- Lower half of the housing of a plug that slides into a switch's cage, which earths it. Datum (mm): x from the plug's tip, y from centre, z from the inserted body's underside.
- Cage: body 18.35 wide; side flaps catch faces at x 33.8; host connector ends at x 7.1.
- Cover above: seam at z 6.5, then 5.15 behind x 30.5. Nose ledges x 2.6 to 4, y ±5.45 to 6.75, top z 5.7. M1.6 screws at x 62, y ±6.9.
- Card 16.4 × 1, underside z 2.25; side notches 2.2 long at x 13.7, from y ±7.1 out.
- Cable ring, 7.5 across flats, x 60.5 to 66.5, axis z 5.15; hole for the Ø6 jacket behind it, then a groove for the soft boot's flange, Ø9.6, x 68.1 to 69.9, and its neck, Ø7.9.
- Latch arms 0.4 thick, outer face y ±9.05, sliding 2 rearward; under the flaps they dip to y ±7.9 at the outer face, ±7.5 at the inner, with wings down to z 1.35; a bridge joins them under the base, x 66.5 to 70.5, z -1.45 to -1.05; return springs Ø2, x 64.4 to 70.4, y ±7.55, z 4.05.
- Label 11 × 10 × 0.1 under the rear block, centred on x 59.3.
- Cable pull 125 N, shared with the cover.
- 200,000 a year.

The base has to locate a card, a ring, springs and sliding arms within 18.35 of width. Die-cast zinc forms all these seats in one shot with walls down to about 0.7; nickel plating gives a conductive skin.

- **Front:** the floor starts at x 7.4, clear of the connector, with a ramp 1 long and 0.5 deep into the cage. A shelf reaches forward over the card with two hooks 1.1 wide. Their wedges press 0.04 on the cover's ledges and draw the nose shut.
- **Card:** ledges carry it, and lugs fill its notches with about 0.07 of play at each end.
- **Sides:** channel floors at y ±8.5 leave the arms 0.15. Pockets behind x 33.8 form the flap shoulders.
- **Rear:** a wall about 1.4 thick behind the ring takes the cable's pull. Spring pockets open upward, so they need no slide and the springs go in from above, squeezed from 6.8 long to 6.
- **Screws:** 3.4 of thread is 2.1 diameters. Below it the hole is cored, 2.3 wide at its mouth and narrowing with the draft.

CAD program (CadQuery, mm):

```python
"""Base."""

from math import cos, radians, tan
import cadquery as cq

HALF, HEIGHT, BLOCK = 18.35 / 2, 8.5, 52.4
STOP = 4.2  # face that meets the tab in the cage's roof
SHOULDER = STOP + 29.6  # faces that the cage's flaps catch
MOUTH = STOP + 3.2  # floor and sides end before the host's connector
CARD_X = STOP - 2.5
CARD_Z = 2.25
LENGTH = 71.5
BOTTOM = -1.5
TOP = 11.8
EDGE = 0.3
AXIS = (BOTTOM + TOP) / 2  # the cable's height, and the seam behind the latch
SIDE_DRAFT, DRAFT, CARD_DRAFT = 0.6, 2, 1.5  # degrees: on what rides in the cage, inside, beside the card
BLEND = 0.4
SHARP_R = 0.2
MOUTH_LEAD, SIDE_LEAD = (1, 0.5), (1, 0.15)  # long, deep: the floor and its corners enter the cage; the flaps ride from base to nose
WINDOW_Y = (5.35, 6.85)
LIP_Z, LIP_END, HOOK_Z, HOOK_X, HOOK_PLAY, SHELF_HALF, YOKE_END = 5.1, 4, 5.7, 3.1, 0.2, 7.2, 9.4  # hooks at the nose
RAIL_Z, SEAM_Z, WAIST = 2, 6.5, 8.5  # side channels: lower edge, upper edge, floor
SLOT_X, SLOT_Z, POCKET_END, POCKET_Y = 30.5, 3.25, 46.5, 7.45  # latch pocket, and the slot through its shoulder
LEAD_OUT = (1, 0.35)  # long, deep: a flap that is lifted nearly flush rides over the shoulder
SCREW_X = 62
SCREW_Y = 6.9
SCREW_D = 1.6
THREAD_L, CORE_D = 3.4, 2.3  # under the thread the hole is cored
CARD_ROOM, CARD_ROOM_END, LEDGE_Y, SILL_Z, FLOOR_Z = 8.45, 29.8, 7.4, 1.1, 0.7
PAIR_ROOM, PAIR_ROOM_END, RING_ROOM, SADDLE, WALL, BLOCK_WALL = 6.6, 59, 5, 63.5, 0.9, 1.3
TOOTH_X = (48, 51)
LIP_H = 0.8
LUG_H = 0.8
LABEL_X, LABEL_L, LABEL_W, LABEL_T, LABEL_R, LABEL_PLAY = 59.3, 11, 10, 0.1, 1, 0.6  # under the rear block, clear of the cage's earthing fingers
PLAY, FIT = 0.05, 0.15  # clearances: at what is soft or only seated; a side, between stiff pieces
PINCH = 0.04  # by which the shut shells press on hooks and ring
STRIP = 0.4
DIP_Y = POCKET_Y + PLAY + STRIP / 2
BLADE_X = 34.5
TAIL_END = 78
WING_H = 0.8
BRIDGE_X, BRIDGE_Z = (66.5, 70.5), BOTTOM + PLAY
TANG_X = 64.2
TANG_Z = 4.05
SPRING_FITTED = 6
SPRING_WALL = 6.35
SPRING_X = TANG_X + STRIP / 2
CABLE_D = 6
RING_X = 60.5
RING_L = 6
RING_AF = 7.5
FLANGE_X, FLANGE_D, NECK_D = (68.1, 69.9), 9.6, 7.9
NOTCH_X = 12
NOTCH_L = 2.2
NOTCH_Y = 7.1
POT_X = 18
ORGANISER_X = 26.7
SIDES = (1, -1)
LEAN, OUTSIDE = tan(radians(SIDE_DRAFT)), 2 * HALF
ARM_Z = (RAIL_Z + FIT, SEAM_Z - FIT)
WING_Z, GROOVE_Y = (ARM_Z[0] - WING_H, ARM_Z[1] + WING_H), DIP_Y + STRIP / 2 + FIT + PLAY


def across(outline, half=OUTSIDE, y=0):
    """A side outline (x, z), drawn out across the plug."""
    return cq.Workplane("XZ", origin=(0, y, 0)).polyline(outline).close().extrude(half, both=True)


def bar(x0, half, z0, z1, widest):
    """A bar from x0 rearward, whose sides lean in from the height where the die parts."""
    side = [(half - abs(z - widest) * LEAN, z) for z in (z0, widest, z1)]
    return (
        cq.Workplane("YZ", origin=(x0, 0, 0))
        .polyline(side + [(-y, z) for y, z in side[::-1]])
        .close()
        .extrude(TAIL_END - x0)
        .edges("|X and (<Z or >Z)")
        .fillet(EDGE)
    )


def drafted(x0, x1, y0, y1, z0, z1, r=0.5, draft=DRAFT):
    """A pocket or rib: its outline lies at z0, and it narrows toward z1."""
    outline = cq.Sketch().rect(x1 - x0, abs(y1 - y0)).vertices().fillet(r)
    plane = cq.Plane(((x0 + x1) / 2, (y0 + y1) / 2, z0), (1, 0, 0), (0, 0, z1 - z0))
    return cq.Workplane(plane).placeSketch(outline).extrude(abs(z1 - z0), taper=draft)


def room(x0, x1, half, z0, z1):
    """A pocket with blended floor edges."""
    return drafted(x0, x1, -half, half, z0, z1, 2 * BLEND).faces("<Z").edges().fillet(BLEND)


def rear(z, widest):
    return LENGTH - abs(z - widest) * LEAN, z


def side_ramps(x, lead, z0, z1, way=1):
    """Wedges to take off both sides of an edge at x. They run out rearward, or forward if way is -1."""
    long, deep = lead
    ramps = cq.Workplane("XY", origin=(0, 0, z0))
    for s in SIDES:
        ramps = ramps.polyline(
            [(x + 2 * way * long, s * (HALF + deep)), (x - way * long, s * (HALF - 2 * deep)), (x - way * long, s * OUTSIDE)]
        ).close()
    return ramps.extrude(z1 - z0)


def shell_blank(side, widest):
    """Body and rear block, cut to one shell's side view, with the shoulders' lead-outs and the seats of ring and boot."""
    # saddle: it springs the ring between two flats, which earths the braid; the flanks are clear
    corner = (RING_AF / 2 + FIT) / cos(radians(30))
    flat_z = RING_AF / 2 - PINCH
    flat_y = corner - flat_z * tan(radians(30))
    saddle = (
        cq.Workplane("YZ", origin=(RING_X, 0, AXIS))
        .polyline([(corner, 0), (flat_y, flat_z), (-flat_y, flat_z), (-corner, 0), (-flat_y, -flat_z), (flat_y, -flat_z)])
        .close()
        .extrude(RING_L + PLAY)
        .edges("|X and (<Z or >Z)")
        .fillet(2 * BLEND)
    )
    # jacket's bore and the boot's groove
    jacket, flange, neck = CABLE_D / 2 + 2 * PLAY, FLANGE_D / 2 + 2 * PLAY, NECK_D / 2
    bore = (
        cq.Workplane("XY", origin=(0, 0, AXIS))
        .polyline([(RING_X, 0), (TAIL_END, 0), (TAIL_END, neck), (FLANGE_X[1] + 3 * PLAY, neck), (FLANGE_X[1] + PLAY, flange),
                   (FLANGE_X[0] - PLAY, flange), (FLANGE_X[0] - 4 * PLAY, jacket), (RING_X, jacket)])
        .close()
        .revolve(360, (0, 0, 0), (1, 0, 0))
    )
    return (
        bar(0, HALF, 0, HEIGHT, widest)
        .union(bar(BLOCK, HALF, BOTTOM, TOP, widest))
        .intersect(side)
        .cut(side_ramps(SHOULDER, LEAD_OUT, RAIL_Z, SEAM_Z, -1))
        .cut(saddle)
        .cut(bore)
    )


def latch_pocket(s, x0, x1, z, y=OUTSIDE):
    return drafted(x0, x1, s * POCKET_Y, s * y, AXIS, z, SHARP_R, SIDE_DRAFT)


long, deep = MOUTH_LEAD
outline = [(MOUTH, deep), (MOUTH + long * (1 - BOTTOM / deep), BOTTOM), rear(BOTTOM, RAIL_Z), rear(RAIL_Z, RAIL_Z), rear(AXIS, RAIL_Z),
           (SLOT_X, AXIS), (SLOT_X, SEAM_Z), (MOUTH, SEAM_Z)]
strap = BRIDGE_X[0] - 2 * FIT
channels = across(
    [(SHOULDER, RAIL_Z), (strap, RAIL_Z), (strap - 2 * PLAY, BOTTOM), (TAIL_END, BOTTOM), (TAIL_END, TOP), (SHOULDER, TOP)]
).cut(bar(0, WAIST, BRIDGE_Z + STRIP + FIT, TOP, RAIL_Z))

base = (
    shell_blank(across(outline), RAIL_Z)
    .cut(channels)
    .cut(side_ramps(MOUTH, MOUTH_LEAD, BOTTOM, RAIL_Z))
    .cut(side_ramps(MOUTH, SIDE_LEAD, BOTTOM, TOP))
)

# Rooms for card, pairs and ring
base = (
    base.cut(drafted(0, CARD_ROOM_END, -CARD_ROOM, CARD_ROOM, SEAM_Z, CARD_Z, draft=CARD_DRAFT))
    .cut(room(0, POT_X, LEDGE_Y, CARD_Z, SILL_Z))
    .cut(room(YOKE_END, CARD_ROOM_END - 3 * PLAY, LEDGE_Y, CARD_Z, FLOOR_Z))
    .cut(room(ORGANISER_X, PAIR_ROOM_END, PAIR_ROOM + PLAY, SEAM_Z, WALL))
    .cut(room(BLOCK + BLOCK_WALL, SADDLE, RING_ROOM, AXIS, BOTTOM + BLOCK_WALL))
)

# Yoke over the card, with a shelf that carries the hooks. These are wedges, and draw the nose shut; the shelf has room to spring
base = base.union(
    across([(MOUTH, LIP_Z), (YOKE_END, LIP_Z), (YOKE_END, SEAM_Z), (MOUTH, SEAM_Z)], CARD_ROOM + PLAY)
).union(
    across([(STOP, LIP_Z + FIT), (MOUTH, LIP_Z), (MOUTH, SEAM_Z), (STOP, SEAM_Z - FIT)], SHELF_HALF)
)
hook = [(HOOK_X, SEAM_Z - FIT), (HOOK_X, HOOK_Z + PLAY), (LIP_END, HOOK_Z - PINCH), (STOP, HOOK_Z - PINCH), (STOP, SEAM_Z - FIT)]
lug = CARD_X + NOTCH_X - NOTCH_L / 2
for s in SIDES:
    base = (
        base.union(across(hook, (WINDOW_Y[1] - WINDOW_Y[0]) / 2 - HOOK_PLAY, s * sum(WINDOW_Y) / 2))
        .union(drafted(lug + PLAY, lug + NOTCH_L - PLAY, s * (NOTCH_Y + PLAY), s * (CARD_ROOM + EDGE), FLOOR_Z, CARD_Z + LUG_H,
                       draft=SIDE_DRAFT))  # lug in the card's notch
        .cut(latch_pocket(s, SHOULDER, POCKET_END, RAIL_Z))
        .cut(latch_pocket(s, SLOT_X, BLADE_X, SLOT_Z))
        .cut(latch_pocket(s, SHOULDER, POCKET_END, WING_Z[0] - FIT, GROOVE_Y))
        .cut(drafted(TOOTH_X[0] - PLAY, TOOTH_X[1] + PLAY, s * RING_ROOM, s * OUTSIDE, AXIS, AXIS - LIP_H - PLAY))  # for the cover's tooth
        .cut(drafted(TANG_X - STRIP, SPRING_X + SPRING_FITTED + PLAY, s * SPRING_WALL, s * OUTSIDE, AXIS, 2 * TANG_Z - AXIS,
                     SHARP_R, CARD_DRAFT))  # spring pocket
    )

# label recess
label = (
    cq.Workplane("XY", origin=(LABEL_X, 0, BOTTOM))
    .rect(LABEL_L + LABEL_PLAY, LABEL_W + LABEL_PLAY)
    .extrude(LABEL_T + PLAY)
    .edges("|Z")
    .fillet(LABEL_R)
)
screws = [(SCREW_X, s * SCREW_Y) for s in SIDES]
holes = cq.Workplane("XY", origin=(0, 0, BOTTOM)).pushPoints(screws).circle(SCREW_D / 2).extrude(TOP - BOTTOM)
cores = (
    cq.Workplane("XY", origin=(0, 0, BOTTOM))
    .pushPoints(screws)
    .circle(CORE_D / 2)
    .extrude(AXIS - BOTTOM - THREAD_L, taper=DRAFT)
)

result = base.cut(label).cut(holes).cut(cores)
```
